A robot's round ram, 140 mm across, slides 1,200 mm in and out of a tubular nose at 600 mm/s, among metal dust and oil mist. Forty times a year a holder is wanted for the felt ring that wipes it: 136 mm inside, 170 outside, 8 thick. The nose ends in a flat face, 204 mm outside and 186 inside, with six M3 threads on a 195 mm circle. The ram is guided far behind and hangs free here. It may droop or swing up to 4.5 mm off centre, and must never touch metal. The felt has to be replaceable without taking the ram out of the boom.

The free-hanging ram decides the bore. With up to 4.5 of movement I leave 6 all round, so the front lip is bored 152. Only the felt touches the ram.

The felt lies loose in a recess 184 across and 8.2 deep, open to the rear. The lip in front of it is 5 thick and keeps it from being dragged out as the ram extends. Behind it a separate plate, 2 thick, 204 outside and 152 inside, holds it as the ram draws in. To change the felt, the ring is unscrewed and slid forward along the ram; a new felt is slit to go round it, and the slit is glued shut.

A bonded felt can't follow the ram. It is only 2 tight all round, so with the ram 4.5 off centre it stands 2.5 clear on one side and lets dust past. A loose one moves with the ram, if it has the room. Stretched over the ram it is up to 174 across, so it reaches 87 + 4.5 = 91.5 from the centre; the recess's wall stands at 92.

So wide a recess leaves no wall for a spigot in the nose's 186 bore. The screws' countersunk heads centre the ring instead, and the 1.5 that is always left between lip and ram covers their play. The flange is 204 across, flush with the nose, and 13.2 thick. Six M3 x 20 countersunk screws sit in the middle of the nose's 9 mm wall and leave a smooth front. They pass through 15.2 of ring and plate, and hold by 4.8 of thread in the nose. The ring is turned from aluminium 6061 tube, which saves boring out a solid disc. The plate is a piece of its own, cut from aluminium sheet, with six 3.4 holes on the same 195 circle; the model below is the ring alone.

The part in CadQuery (millimetres):

```python
"""Wiper ring."""

import cadquery as cq

CLEARANCE = {2.5: 2.9, 3: 3.4, 4: 4.5, 5: 5.5, 6: 6.6, 8: 9, 10: 11, 12: 13.5, 16: 17.5}
CONE = 2.24  # head of an ISO 10642 screw, in diameters

NOSE_D = 204
WIPER_T = 13.2
FELT_D = 170
FELT_ROOM_D, FELT_ROOM_H = FELT_D + 14, 8.2  # the loose felt is 4 wider on the ram, and follows it 4.5 each way
WIPER_SCREWS = dict(radius=195 / 2, startAngle=30, angle=360, count=6)
RAM_D = 140
NOSE_WAY = RAM_D + 12


def make_wiper_ring():
    felt_room = cq.Workplane("XY").circle(FELT_ROOM_D / 2).extrude(FELT_ROOM_H)
    return (
        cq.Workplane("XY")
        .circle(NOSE_D / 2)
        .circle(NOSE_WAY / 2)
        .extrude(WIPER_T)
        .cut(felt_room)
        .faces("<Z or >Z")
        .edges()
        .chamfer(0.5)
        .faces(">Z")
        .workplane(origin=(0, 0, WIPER_T))
        .polarArray(**WIPER_SCREWS)
        .cskHole(CLEARANCE[3], CONE * 3, 90)
    )


result = make_wiper_ring()
```
